Six of these a year hold up the lift-off top of a pedestal. When somebody leans on the edge, one post takes about 175 N down, while one opposite is pulled up with about 75 N.

Zero is the upper face of a plywood disc. Below it, on the post's axis, is a 12 mm hole, 15 deep, closed by a metal plate. An M4 screw comes up through that plate, its tip 6 below zero, and must hold the post down.

The top's wooden underside rests at 28. It has a 10.4 hole there, 13.5 deep. From the side, 37 above zero, an M3 set screw in the top reaches in toward the post's axis. It has to lock the top against lifting, whichever way the post happens to be turned. The top comes off for every service.

Threads and a set screw's point would soon chew up a wooden post, so this one is turned from 16 mm aluminium.

The body is 28 long and sets the top's height. Its upper shoulder bears on π/4 × (16² − 10.4²) = 116 mm² of wood, so 175 N presses with 1.5 MPa. A 10 mm pin, 13 long and chamfered, guides the top on with 0.2 play all round.

The set screw bears in a groove that runs right round the pin, 3.2 wide and 7 across at its root. The post can therefore be glued in at any angle, and the groove's flank takes the 75 N pull.

Below, an 11.9 tenon goes 14 into the disc and stops 1 short of the plate, so the screw draws plate and wood together. Its M4 thread is 11 deep, of which the screw uses 8.

The model, in CadQuery:

```python
"""Console post. Its lower shoulder on z = 0. The groove takes the top's set screw, however the post is turned."""

import cadquery as cq

TOP = 610  # floor to the top ring's face
RING_RIM = 6
SHADOW_GAP = 6
CONSOLE_WALL_H = 52
GLUE = 0.1
GROOVE_FORMER_T = 18
POST_D = 16
TENON_D = 12
TENON_L = 14
LEAD = 0.5
PIN_D, PIN_L, POST_TAP, POST_DRILL = 10, 13, 11, 14  # the console posts' pins in the top ring, and their M4
RING_T = 18
PIN_GROOVE_D = 7
PIN_GROOVE_W = 3.2
WALL_TOP = TOP - RING_RIM - SHADOW_GAP
CONSOLE_Z = WALL_TOP - CONSOLE_WALL_H
CONSOLE_POST_H = TOP - RING_T - CONSOLE_Z - GROOVE_FORMER_T
TOP_SCREW_DROP = RING_RIM + SHADOW_GAP / 2

post = (
    cq.Workplane("XY")
    .circle(POST_D / 2)
    .extrude(CONSOLE_POST_H)
    .faces(">Z")
    .workplane()
    .circle(PIN_D / 2)
    .extrude(PIN_L)
    .faces("<Z")
    .workplane()
    .circle((TENON_D - GLUE) / 2)
    .extrude(TENON_L)
    .faces("<Z or >Z")
    .edges()
    .chamfer(LEAD)
)
post = post.faces("<Z").workplane().hole(4, POST_TAP)  # M4
post = post.faces("<Z").workplane().hole(3.3, POST_DRILL)

groove = (
    cq.Workplane("XY", origin=(0, 0, CONSOLE_POST_H + RING_T - TOP_SCREW_DROP))
    .circle(POST_D / 2)
    .circle(PIN_GROOVE_D / 2)
    .extrude(PIN_GROOVE_W / 2, both=True)
)

result = post.cut(groove)
```
